This is the fixed core of a pneumatic robot compensation unit, 600 a year. From its lower face, on which a greased steel head slides: two 19.8 mm air pistons at x = 1, y = ±20 travel with their undersides 13 to 17.3 mm up, on 10.94 mm stems at x = 0; two 17.9 mm clamping pistons at x = ±20 reach 13 mm up. The flange above seals at 23 mm, with a 74.88 mm pilot, a 5 mm dowel at x = -31.5, M4 screws on 68 mm at 21° either side of the diagonals and a 17 to 22 mm ring channel feeding the air pistons. The cover below has eight evenly spaced M4 screws on 72 mm from 22.5° and 4 mm dowels at x = ±36. Diagonal M6 screws on 63 mm, with 10 mm heads, must sink 11 mm. A 6 mm hose passes the centre, M5 fittings bring 8 bar, and 4 mm switches sense the +y piston.

Four cylinders, three air circuits and a sliding face in one light block point to 7075-T6, turned and then milled from five sides. Hard anodising gives the steel head and the seals a hard surface. The sizes drawn hold before this coat, which takes 0.025 mm off a bore. The 4.02 mm holes would close to 3.995 mm and jam on the cover's 4.01 mm dowels, so all four dowel holes are plugged while the block is coated. They keep their drawn sizes, which leaves 0.01 mm of slip on the cover's dowels and 0.015 mm of press on the flange's 5.01 mm dowel.

The lock cylinders are 20 mm in bore and 11 mm deep, so their floors lie 1 mm below the seated pistons. One 3.3 mm duct grazes both floors and lifts both pistons. A second duct meets a riser into the flange's ring channel. A third passes between the 8.5 mm centre bore and the rear cylinder, with 0.9 mm of wall to the bore, and reaches the clamping cylinders through slots in their roofs. Every duct starts at a port or under the flange, so there are no plugs to leak.

The 11 mm stem bores guide over about 11 mm. The clamping bores are 18 mm and 14 mm deep, which leaves 1 mm above the pistons. Counterbores 15 mm deep let the 4 mm high M6 heads sink by 11 mm, and two 4.2 mm slots in the back wall take the switches.

The part in FreeCAD (millimetres):

```python
"""Housing."""

import FreeCAD as App
import Part
from FreeCAD import Vector
from math import cos, radians, sin, sqrt, tan

OUTER_D = 80
HOUSING_H = 25.5
CENTRE_D = 8.5
BREAK = 0.3
EDGE = 0.5
SEAL_LEAD = 0.4  # lead-in of every bore that a seal enters
SEAL_LEAD_ANGLE = 60
DRILL_POINT, JIG_POINT = 140, 118
PITCH = {4: 0.7, 5: 0.8, 6: 1}
CLEAR_D = {4: 4.5, 5: 5.5, 6: 6.6}
TAP_ROOM = 1.5  # core hole beyond a blind thread
ISO_PCD = 63
ISO_SCREW = 6
MOUNT_BORE_D, MOUNT_BORE_DEPTH = 11, 15
PILOT_D = 75
PILOT_H = 2.5
FLANGE_SCREW = 4
FLANGE_PCD, FLANGE_SPREAD = 68, 21  # degrees to each side of a mounting screw
FLANGE_THREAD_DEPTH = 8
FLANGE_PIN_D, FLANGE_PIN_DEPTH = 5, 7.5
PIN_D = 4
# All four dowel holes are plugged for the hard coat, so that they keep these sizes
PRESS = 0.005  # a dowel that is open at one end holds in a hole so much under size
SLIP = 0.02  # the mating piece's hole is so much over size
CHANNEL_D = 19.5
PISTON_R = 20  # centring and memory pistons stand on this radius
LOCK_BORE, LOCK_DEPTH = 20, 11
LOCK_OFFSET = 1  # each cylinder stands off its stem's axis: the piston goes in one way only and turns 6 degrees at most
STEM_BORE = 11
MEMORY_BORE = 18
MEMORY_DEPTH = 14
PORT, PORT_DEPTH = 5, 6.5
SPOT_D, SPOT_AT = 12, 37.5
PORT_X = 8
PORT_A_Z, PORT_B_Z = 11, 7.5
DUCT_D = 3.3
PORT_C_Y, PORT_C_Z = 6.5, 17.5
SPOT_C_D, SPOT_C_AT = 10, 38
DUCT_C_ASIDE = 0.3  # duct C starts off centre on its core hole's flat floor, and leaves 0.9 of wall to the centre bore
PORT_CORE_D = PORT - PITCH[PORT]
DUCT_A = ((PORT_CORE_D, 14.5), (DUCT_D, 53.5))  # stepped drillings, each step a diameter and a depth
DUCT_B = ((PORT_CORE_D, 8), (DUCT_D, 34))
DUCT_C = DUCT_A
ROOF_SLOT_W, ROOF_SLOT_DEPTH = 4, 4
ROOF_SLOT_L, ROOF_SLOT_LEAN = 6.5, 35  # between centres; degrees from Y toward the middle, which keeps duct C short
SLOT_D, SLOT_NECK = 4.2, 3.5
SLOT_Y, SLOT_RIB_Y = 35.6, 37.3
SLOTS_Z = (12.9, 20)
COVER_PCD, COVER_SCREWS = 72, 8
COVER_SCREW = 4
COVER_THREAD_DEPTH = 8
COVER_PIN_DEPTH = 8
DECK_Z = HOUSING_H - PILOT_H  # the housing's seal face
RISER_AT = (-PORT_X, -sqrt((CHANNEL_D / 2) ** 2 - PORT_X**2))  # from port B up to the ring channel
PORT_A, PORT_B, PORT_C = (PORT_X, -SPOT_AT, PORT_A_Z), (-PORT_X, -SPOT_AT, PORT_B_Z), (SPOT_C_AT, PORT_C_Y, PORT_C_Z)
DUCT_C_AT = (SPOT_C_AT, PORT_C_Y + DUCT_C_ASIDE, PORT_C_Z)


def on_circle(pcd, angles):
    return [(pcd / 2 * cos(radians(a)), pcd / 2 * sin(radians(a))) for a in angles]


ISO_ANGLES = (45, 135, 225, 315)
NOTCH_ANGLES = [(k + 0.5) * 360 / COVER_SCREWS for k in range(COVER_SCREWS)]
ISO_SCREWS_AT = on_circle(ISO_PCD, ISO_ANGLES)
ISO_PINS_AT = [(ISO_PCD / 2, 0), (-ISO_PCD / 2, 0)]
FLANGE_SCREWS_AT = on_circle(FLANGE_PCD, [a + side * FLANGE_SPREAD for a in ISO_ANGLES for side in (-1, 1)])
COVER_SCREWS_AT = on_circle(COVER_PCD, NOTCH_ANGLES)
COVER_PINS_AT = [(COVER_PCD / 2, 0), (-COVER_PCD / 2, 0)]
LOCKS_AT = [(0, PISTON_R), (0, -PISTON_R)]
CYLINDERS_AT = [(x + LOCK_OFFSET, y) for x, y in LOCKS_AT]
MEMORIES_AT = [(PISTON_R, 0), (-PISTON_R, 0)]
ROOF_SLOT_RUNS = on_circle(2 * ROOF_SLOT_L, (90 + ROOF_SLOT_LEAN, 90 - ROOF_SLOT_LEAN))  # from each memory cylinder's axis


def top(z):
    """A face that looks up."""
    return App.Placement(Vector(0, 0, z), App.Rotation())


def underside(z=0):
    """A face that looks down."""
    return App.Placement(Vector(0, 0, z), App.Rotation(Vector(1, 0, 0), 180))


def cone_h(d, angle):
    """Height of a cone of that diameter and included angle."""
    return d / 2 / tan(radians(angle / 2)) if angle < 180 else 0


def drilled(*steps, mouth=0, mouth_angle=90, point=DRILL_POINT):
    """A hole into a face, with a chamfered mouth; steps are (diameter, depth), and point 180 is a flat floor."""
    r = steps[0][0] / 2
    outline = [(0, 0), (r + mouth, 0)]
    z = -cone_h(2 * mouth, mouth_angle)
    for d, depth in steps:
        outline += [p for p in ((d / 2, z), (d / 2, -depth)) if p != outline[-1]]
        z = -depth
    outline.append((0, z - cone_h(steps[-1][0], point)))
    outline.append(outline[0])
    profile = Part.Face(Part.makePolygon([Vector(x, 0, z) for x, z in outline]))
    return profile.revolve(Vector(0, 0, 0), Vector(0, 0, 1), 360)


def tapped(size, depth):
    """A blind metric thread with its core hole."""
    return drilled((size, depth), (size - PITCH[size], depth + TAP_ROOM), mouth=BREAK)


def cut_at(body, face, tool, points=((0, 0),)):
    """Cut the tool from the body at each point of a face."""
    places = [face * App.Placement(Vector(x, y, 0), App.Rotation()) for x, y in points]
    return body.cut([tool.transformed(p.toMatrix()) for p in places])


def roof_slot(start, run):
    """A round-ended slot from the start point along the run."""
    a = Vector(start[0], start[1], MEMORY_DEPTH)
    along = Vector(run[0], run[1], 0)
    b = a + along
    end = along * (ROOF_SLOT_W / 2 / along.Length)
    side = Vector(-end.y, end.x, 0)
    wire = Part.Wire([
        Part.Arc(a + side, a - end, a - side).toShape(),
        Part.LineSegment(a - side, b - side).toShape(),
        Part.Arc(b - side, b + end, b + side).toShape(),
        Part.LineSegment(b + side, a + side).toShape(),
    ])
    return Part.Face(wire).extrude(Vector(0, 0, ROOF_SLOT_DEPTH))


facing_front = App.Rotation(Vector(0, 0, -1), Vector(1, 0, 0), Vector(0, -1, 0), "ZXY")
facing_right = App.Rotation(Vector(0, 0, 1), Vector(0, -1, 0), Vector(1, 0, 0), "ZXY")
port_a = App.Placement(Vector(*PORT_A), facing_front)
port_b = App.Placement(Vector(*PORT_B), facing_front)
port_c = App.Placement(Vector(*PORT_C), facing_right)

housing = Part.makeCylinder(OUTER_D / 2, HOUSING_H)
housing = housing.makeChamfer(BREAK, [e for e in housing.Edges if isinstance(e.Curve, Part.Circle)])
housing = cut_at(housing, top(HOUSING_H), drilled((PILOT_D, PILOT_H), mouth=BREAK, point=180))

# Robot side: lock cylinders, flange threads, dowel holes (the one at +x stays empty) and the riser of port B
deck = top(DECK_Z)
lock = drilled((LOCK_BORE, LOCK_DEPTH), mouth=SEAL_LEAD, mouth_angle=SEAL_LEAD_ANGLE, point=180)
housing = cut_at(housing, deck, lock, CYLINDERS_AT)
housing = cut_at(housing, deck, tapped(FLANGE_SCREW, FLANGE_THREAD_DEPTH), FLANGE_SCREWS_AT)
housing = cut_at(housing, deck, drilled((FLANGE_PIN_D - PRESS, FLANGE_PIN_DEPTH), mouth=EDGE), ISO_PINS_AT)
housing = cut_at(housing, deck, drilled((DUCT_D, DECK_Z - PORT_B_Z)), [RISER_AT])
stem = drilled((STEM_BORE, DECK_Z), mouth=SEAL_LEAD, mouth_angle=SEAL_LEAD_ANGLE)
housing = cut_at(housing, top(DECK_Z - LOCK_DEPTH), stem, LOCKS_AT)

# Sliding side: centre bore, memory cylinders, mounting screws, cover threads and dowels
housing = cut_at(housing, underside(), drilled((CENTRE_D, HOUSING_H), mouth=EDGE))
memory = drilled((MEMORY_BORE, MEMORY_DEPTH), mouth=SEAL_LEAD, mouth_angle=SEAL_LEAD_ANGLE, point=180)
housing = cut_at(housing, underside(), memory, MEMORIES_AT)
mount = drilled((MOUNT_BORE_D, MOUNT_BORE_DEPTH), (CLEAR_D[ISO_SCREW], HOUSING_H), mouth=BREAK)
housing = cut_at(housing, underside(), mount, ISO_SCREWS_AT)
housing = cut_at(housing, underside(), tapped(COVER_SCREW, COVER_THREAD_DEPTH), COVER_SCREWS_AT)
housing = cut_at(housing, underside(), drilled((PIN_D + SLIP, COVER_PIN_DEPTH), mouth=BREAK), COVER_PINS_AT)

# A slot in the roof of each memory cylinder reaches over to the duct of port C
housing = housing.cut([roof_slot(start, run) for start, run in zip(MEMORIES_AT, ROOF_SLOT_RUNS)])

# Ports: A grazes the floors of both lock cylinders, B meets the riser
for port, (core, duct) in ((port_a, DUCT_A), (port_b, DUCT_B)):
    housing = cut_at(housing, port, Part.makeCylinder(SPOT_D / 2, OUTER_D / 2))
    housing = cut_at(housing, port, drilled((PORT, PORT_DEPTH), core, mouth=BREAK))
    housing = cut_at(housing, port, drilled(core, duct, point=JIG_POINT))

# Port C: its duct passes between the centre bore and the rear cylinder, and meets both roof slots
housing = cut_at(housing, port_c, Part.makeCylinder(SPOT_C_D / 2, OUTER_D / 2))
housing = cut_at(housing, port_c, drilled((PORT, PORT_DEPTH), DUCT_C[0], mouth=BREAK, point=180))
duct_c = App.Placement(Vector(*DUCT_C_AT), facing_right)
housing = cut_at(housing, duct_c, drilled(DUCT_C[1], point=JIG_POINT))

# C-slots behind the rear lock cylinder, with the rib between them cut back
x = -OUTER_D / 2
neck_y = SLOT_Y + sqrt((SLOT_D / 2) ** 2 - (SLOT_NECK / 2) ** 2)
outside_y = SLOT_Y + OUTER_D / 2
low, high = SLOTS_Z
arcs = [
    Part.Arc(
        Vector(x, neck_y, z - SLOT_NECK / 2),
        Vector(x, SLOT_Y - SLOT_D / 2, z),
        Vector(x, neck_y, z + SLOT_NECK / 2),
    ).toShape()
    for z in SLOTS_Z
]
rib = Part.makePolygon([
    Vector(x, neck_y, low + SLOT_NECK / 2),
    Vector(x, SLOT_RIB_Y, low + SLOT_NECK / 2),
    Vector(x, SLOT_RIB_Y, high - SLOT_NECK / 2),
    Vector(x, neck_y, high - SLOT_NECK / 2),
])
mouth = Part.makePolygon([
    Vector(x, neck_y, high + SLOT_NECK / 2),
    Vector(x, outside_y, high + SLOT_NECK / 2),
    Vector(x, outside_y, low - SLOT_NECK / 2),
    Vector(x, neck_y, low - SLOT_NECK / 2),
])
outline = Part.Wire([arcs[0]] + rib.Edges + [arcs[1]] + mouth.Edges)
housing = housing.cut(Part.Face(outline).extrude(Vector(OUTER_D, 0, 0)))

result = housing.removeSplitter()
Part.show(result)
```
